Each driverless pallet truck must show its mass and lifting instructions where a fitter or crane driver can read them.

- It shows the truck's mass of 900 kg and the sling plan: unladen, forks down, two legs of at least 1.5 m on the lifting eyes.
- It sits on the outer face of a mast upright, a flat painted steel face 130 wide. 
- A measuring wire runs beside the upright's front edge, so nothing may reach past that edge.
- The upright should get no further holes, because bearings run on its inner side.
- Indoors, with dust and wiping; hands may touch its edges.
- 150 pieces a year.

The upright should get no further holes, so the plate is flat and is glued on. I choose 1 mm aluminium 5052-H32. It takes print, doesn't rust when wiped, and is light enough for glue alone.

The size is 86 x 54 mm. On a face 130 wide that leaves 22 mm at each side when centred, so the plate stays well away from the wire at the front edge. The corners have R3, because a sharp corner is where a glued plate first lifts and where it catches a cloth.

It is laser-cut and then tumbled, which takes the burr off the edges that hands touch. There are no other features; the lettering is printed.

The model, in FreeCAD:

```python
"""Data plate. Its print gives the truck's mass, 900 kg, and the sling plan: unladen, forks down, two legs of 1.5 m or more on the mast's lifting eyes."""

import FreeCAD as App
import Part
from FreeCAD import Vector

TAG_SIZE = (86, 54, 1)

width, height, thickness = TAG_SIZE
plate = Part.makeBox(width, height, thickness, Vector(-width / 2, -height / 2, 0))
corners = [e for e in plate.Edges if abs(e.BoundBox.ZLength - thickness) < 0.01]
plate = plate.makeFillet(3, corners)

result = plate
Part.show(result)
```
